We need a light barrier for the hand sensor in a toy robot's belly. Two infrared emitters and one receiver look out through three round 7 mm ports, in a row at 10.5 mm pitch, with the receiver in the middle. No light may pass from emitter to receiver inside the toy.

Take the circuit board's front face as zero. The belly's outside is about 15.5 mm ahead of it and its wall is 1.6 mm thick. The receiver is 5 mm deep across the row. Keep 4.5 mm clear over each emitter. Two ribs of the shell, 15 to 16.4 mm either side of the middle, end 7.05 mm from the board and can hold the part down. The board's screw bosses begin 18 mm from the middle. There is no load beyond a child's finger at the ports. Indoor use; 100,000 a year.

The part has to block light and fill the ports, so it is one black ABS injection moulding that the board traps against the shell's ribs. No screw or glue is needed.

A 1.4 mm plate lies 5.6 mm above the board on two end legs. Its top is at 7.0 mm, just under the ribs at 7.05. Three tubes, 6.9 mm outside and 5 mm inside, rise from it into the 7 mm ports and end at 15.2 mm, about level with the belly's outside.

The two outer tubes also run down to the board, so each emitter stands in its own black well. The receiver sits between two skirts, 5.8 mm apart, which leaves 0.4 mm on each side of it. They close its room above and below the row, and the emitter tubes close its ends. Everything draws along the tubes' axis, so the mould needs no slides.

The model, in CadQuery:

```python
"""Sensor bezel. Each emitter stands in a black tube that comes down to the board, and two skirts close the receiver's room between them."""

import math
import cadquery as cq

RIB_DRAFT = 0.6
RIB = 1.4
PORT = 7
PORT_PITCH = 10.5
BEZEL_LEG, BEZEL_PLATE, BEZEL_TUBE, BEZEL_HALF, BEZEL_SKIRT = 5.6, 1.4, 15.2, 16.4, (2.9, 4.1)


def tan(degrees):
    return math.tan(math.radians(degrees))


def prism(at, length, width, start, end, draft=RIB_DRAFT):
    """The rectangle at Z = start, drawn to Z = end; it narrows on the way by its draft."""
    inset = 2 * abs(end - start) * tan(draft)
    return (
        cq.Workplane("XY", origin=(*at, start))
        .rect(length, width)
        .workplane(offset=end - start)
        .rect(length - inset, width - inset)
        .loft(ruled=True)
    )


def post(at, diameter, start, end, draft=RIB_DRAFT):
    """A round prism."""
    high = abs(end - start)
    return cq.Workplane(
        obj=cq.Solid.makeCone(
            diameter / 2,
            diameter / 2 - high * tan(draft),
            high,
            cq.Vector(*at, start),
            cq.Vector(0, 0, end - start),
        )
    )


bezel = prism((0, 0), 2 * BEZEL_HALF, 8.4, BEZEL_LEG, BEZEL_LEG + BEZEL_PLATE, 1)
for way in (1, -1):
    bezel = bezel.union(prism((way * (BEZEL_HALF - RIB / 2), 0), RIB, 8.4, BEZEL_LEG, 0, 1))
for way in (1, -1):
    bezel = bezel.union(
        prism((0, way * sum(BEZEL_SKIRT) / 2), 2 * (PORT_PITCH - 1), BEZEL_SKIRT[1] - BEZEL_SKIRT[0], BEZEL_LEG, 0)
    )
for x in (-PORT_PITCH, 0, PORT_PITCH):
    bezel = bezel.union(post((x, 0), PORT - 0.1, BEZEL_LEG + BEZEL_PLATE, BEZEL_TUBE))
    if x:
        bezel = bezel.union(post((x, 0), PORT + 0.1, BEZEL_LEG, 0))
    bezel = bezel.cut(post((x, 0), PORT - 2, -1 if x else BEZEL_LEG - 1, BEZEL_TUBE + 1))

result = bezel
```
